Please draw the ring that joins drive nut, stem and bellows in our gate valve. It is part of the vacuum wall: air above, high vacuum below.

Datum is the ring's upper face, where the bronze nut sits. The nut has a skirt of Ø36.2 inside that reaches 4.5 mm down around the ring. Four M3 screws on a Ø30 circle, at 60°, 120°, 240° and 300°, hold it and reach 4 mm below the datum.

The stem comes from below with a Ø21.95 neck and a Ø23 shoulder that rests on the underside; it is welded in. The neck will be cut to suit your thickness.

The bellows, Ø41 outside with 0.1 mm plies, is edge welded to the lower end of the ring.

The nut pushes down with up to 8.2 kN. One ring a valve, 600 a year.

Since it is welded to both stem and bellows, the ring is 304, turned from bar with a Ø21.5 bore and a Ø36 outside for the nut's skirt.

The screw holes decide the thickness. They must be blind, or each would be a leak. At 4.75 mm deep they give the screws 0.75 mm of spare length, and a 7 mm ring leaves 2.25 mm of metal under them.

For the bellows, the lower edge runs out into a Ø41 lip only 0.4 mm thick. A thick edge would draw the heat away from the 0.1 mm ply, while a thin one melts with it. The lip stays 2.1 mm below the nut's skirt.

The thrust enters across the upper face and leaves at the stem's shoulder. Sheared over Ø23 × 7 mm it gives 16 MPa. The shoulder is the tighter spot, and it sets the bore. A Ø22 bore, to suit the Ø21.95 neck, would leave it a ledge only 0.5 mm wide, or 35 mm², and 8.2 kN would press that with 232 MPa. 304 yields at about 205 MPa, so the ledge would give and load the weld that seals the vacuum. The Ø21.5 bore widens the ledge to 0.75 mm, or 52 mm², which brings the pressure down to 156 MPa. A Ø21.95 neck doesn't enter this bore, so the stem's designer is asked to turn the neck to Ø21.45.

CAD program (CadQuery, mm):

```python
"""Stem head."""

from math import cos, radians, sin
import cadquery as cq

NUT_PCD = 30
NUT_SCREWS = [(NUT_PCD / 2 * cos(radians(a)), NUT_PCD / 2 * sin(radians(a))) for a in (60, 120, 240, 300)]
HEAD_D, HEAD_T, HEAD_BORE, HEAD_TAP = 36, 7, 21.5, 4.75  # the bore leaves the stem's shoulder a 0.75 mm ledge
LIP_T = 0.4
BELLOWS_D = 41

lip = (
    cq.Workplane("XY", origin=(0, 0, -HEAD_T))
    .circle(BELLOWS_D / 2)
    .circle(HEAD_BORE / 2)
    .extrude(LIP_T)
)

result = (
    cq.Workplane("XY")
    .circle(HEAD_D / 2)
    .circle(HEAD_BORE / 2)
    .extrude(-HEAD_T)
    .union(lip)
    .faces(">Z")
    .workplane(origin=(0, 0, 0))
    .pushPoints(NUT_SCREWS)
    .hole(3, HEAD_TAP)
)
```
